This cover closes the underside of a small servo, backs its circuit board and takes away the board's heat. Measure from the middle of the joint face, with depths downward.

- The housing above is 40 x 20 mm with 2 mm corners. Its locating lip is 0.7 mm deep, lies 0.85 mm inside that outline and passes 2.35 mm round each screw.
- Four M2 x 8 screws from below, at (±17.5, ±7.5), with heads 3.5 x 1 mm that may not stand out.
- The board, 38 x 18 mm and cut out round the screws, has its underside 3.4 mm deep. A soft pad, 35.8 x 15.8 x 1.5 mm and cut out likewise, must be squeezed under it by 0.2 mm.
- The motor's end, 17 mm across at x −10.2, reaches 1.3 mm deep.
- A rubber grommet with a neck 5.4 mm wide sits at the +x end, half in each part, in a notch 2.6 mm high.
- At most 8 mm deep in all.
- 3,000 a year, for dry rooms.

Heat has to pass from the pad into the outside air, so the cover is aluminium 6061-T6. It is milled from flat bar in two set-ups, tray first and underside second, then anodised.

The pad decides the depth. Squeezed to 1.3 mm under a board at 3.4 mm, it needs its floor at 4.7 mm. A 1 mm floor below that makes the cover 5.7 mm deep. The well keeps the pad in place, and a step round it stays 0.2 mm clear of the board.

The well is drawn for a smaller pad than the brief's. Soft silicone spreads when it is squeezed and keeps its volume: the brief's pad has 513 mm² x 1.5 mm = 770 mm³, and the room under the board, with the gap over the step, is 720 mm³. The 50 mm³ left over would push up the board or creep round its edge. A wider well is no cure: at 1.3 mm thick that pad covers 592 mm², and a well of that size would be quite full and end less than 0.3 mm from the board's edge. So the pad's designer is asked to cut it 0.6 mm smaller all round, 34.6 x 14.6 mm, and to keep it 1.5 mm thick. It then lies 0.9 mm clear of the well's wall before it is squeezed, and its 687 mm³ go into the 704 mm³ between the well's floor and the board.

The side walls are 0.8 mm thick and swell into bosses round the screws. A 17.3 mm cut trims two bosses where the motor's end comes down. The screw heads sit on spot faces 2 mm above the underside, so they end 1 mm inside it, with 3.7 mm of metal under each. The underside has a bevel 1.5 mm high, and relieved corners that open the way to the heads.

The model, in build123d:

```python
"""Bottom cover. Heights are from the middle of the underside, upward; the joint face is at 5.7."""

from math import hypot, sqrt
from build123d import *

OUTPUT_X = 10.1
FINE_CENTRES = 9.1
FINAL_CENTRES = 11.2
CENTRE_X = OUTPUT_X - FINAL_CENTRES
END_X = CENTRE_X - FINE_CENTRES  # the motor's axis
CASE_L, CASE_W, CASE_R = 40, 20, 2
HOLE_X, HOLE_Y = 17.5, 7.5
CORNERS = [(sx * HOLE_X, sy * HOLE_Y) for sx, sy in ((1, 1), (-1, 1), (-1, -1), (1, -1))]
CASE_CLEAR = 2.1
SEAM_Z = 5.7
NOTCH_W = 5.4
NOTCH_H = 2.6
BEVEL_H, BEVEL_ANGLE, RELIEF_R = 1.5, 30, 2.4
WALL, BOSS_R, TRAY_TIP_R = 0.8, 2.3, 1.6
FLOOR_Z, WELL_INSET, WELL_NOTCH_R = 1, 1.8, 3.2  # squeezes the thermal pad by 0.2
TRAY_Z = 2.1  # clear under the board
MOTOR_ROOM_D, MOTOR_ROOM_Z = 17.3, 4.1
SPOT_D, SPOT_Z = 3.7, 2
UP = (Align.CENTER, Align.CENTER, Align.MIN)


def level(z):
    return Plane.XY.offset(z)


def between(a, b, distance):
    """The point that lies so far from a toward b."""
    share = distance / hypot(b[0] - a[0], b[1] - a[1])
    return a[0] + (b[0] - a[0]) * share, a[1] + (b[1] - a[1]) * share


def case_outline(inset=0.0):
    with BuildSketch() as outline:
        RectangleRounded(CASE_L - 2 * inset, CASE_W - 2 * inset, CASE_R - inset)
    return outline.sketch


def scalloped(inset, notch_r, tip_r):
    """The case's rectangle, set in, and drawn round the four corner screws."""
    x, y, hole = CASE_L / 2 - inset, CASE_W / 2 - inset, (HOLE_X, HOLE_Y)
    back = sqrt((notch_r + tip_r) ** 2 - (x - tip_r - HOLE_X) ** 2)
    end_tip, side_tip = (x - tip_r, HOLE_Y - back), (HOLE_X - back, y - tip_r)
    with BuildSketch() as outline:
        with BuildLine():
            end = Line((x, 0), (x, end_tip[1]))
            tip = TangentArc(end @ 1, between(hole, end_tip, notch_r), tangent=end % 1)
            notch = TangentArc(tip @ 1, between(hole, side_tip, notch_r), tangent=tip % 1)
            tip = TangentArc(notch @ 1, (side_tip[0], y), tangent=notch % 1)
            Line(tip @ 1, (0, y))
            mirror(about=Plane.YZ)
            mirror(about=Plane.XZ)
        make_face()
    return outline.sketch


def tray_outline(gap=0.0):
    return scalloped(WALL + gap, BOSS_R + gap, TRAY_TIP_R - gap)


def well_outline(gap=0.0):
    return scalloped(WELL_INSET + gap, WELL_NOTCH_R + gap, TRAY_TIP_R - gap)


def corner_relief(x, y, radius):
    """Room for the head of a corner screw, open to its corner."""
    with BuildSketch() as outline:
        SlotCenterPoint((x + x / HOLE_X, y + y / HOLE_Y), (x, y), 2 * radius)
    return outline.sketch


with BuildPart() as cover:
    extrude(level(BEVEL_H) * case_outline(), SEAM_Z - BEVEL_H)
    extrude(level(BEVEL_H) * case_outline(), -BEVEL_H, taper=BEVEL_ANGLE)
    for x, y in CORNERS:
        extrude(corner_relief(x, y, RELIEF_R), BEVEL_H, dir=(0, 0, 1), mode=Mode.SUBTRACT)
    # tray for the board, and a well for the thermal pad
    extrude(level(TRAY_Z) * tray_outline(), SEAM_Z - TRAY_Z, dir=(0, 0, 1), mode=Mode.SUBTRACT)
    extrude(level(FLOOR_Z) * well_outline(), TRAY_Z - FLOOR_Z, dir=(0, 0, 1), mode=Mode.SUBTRACT)
    with Locations((END_X, 0, MOTOR_ROOM_Z)):
        Cylinder(MOTOR_ROOM_D / 2, SEAM_Z, align=UP, mode=Mode.SUBTRACT)
    # lower half of the grommet's notch
    with Locations((CASE_L / 2, 0, SEAM_Z)):
        Box(4 * WALL, NOTCH_W, NOTCH_H, mode=Mode.SUBTRACT)
    # screw holes, spot-faced
    with Locations(*CORNERS):
        Cylinder(CASE_CLEAR / 2, SEAM_Z, align=UP, mode=Mode.SUBTRACT)
        Cylinder(SPOT_D / 2, SPOT_Z, align=UP, mode=Mode.SUBTRACT)

result = cover.part
```
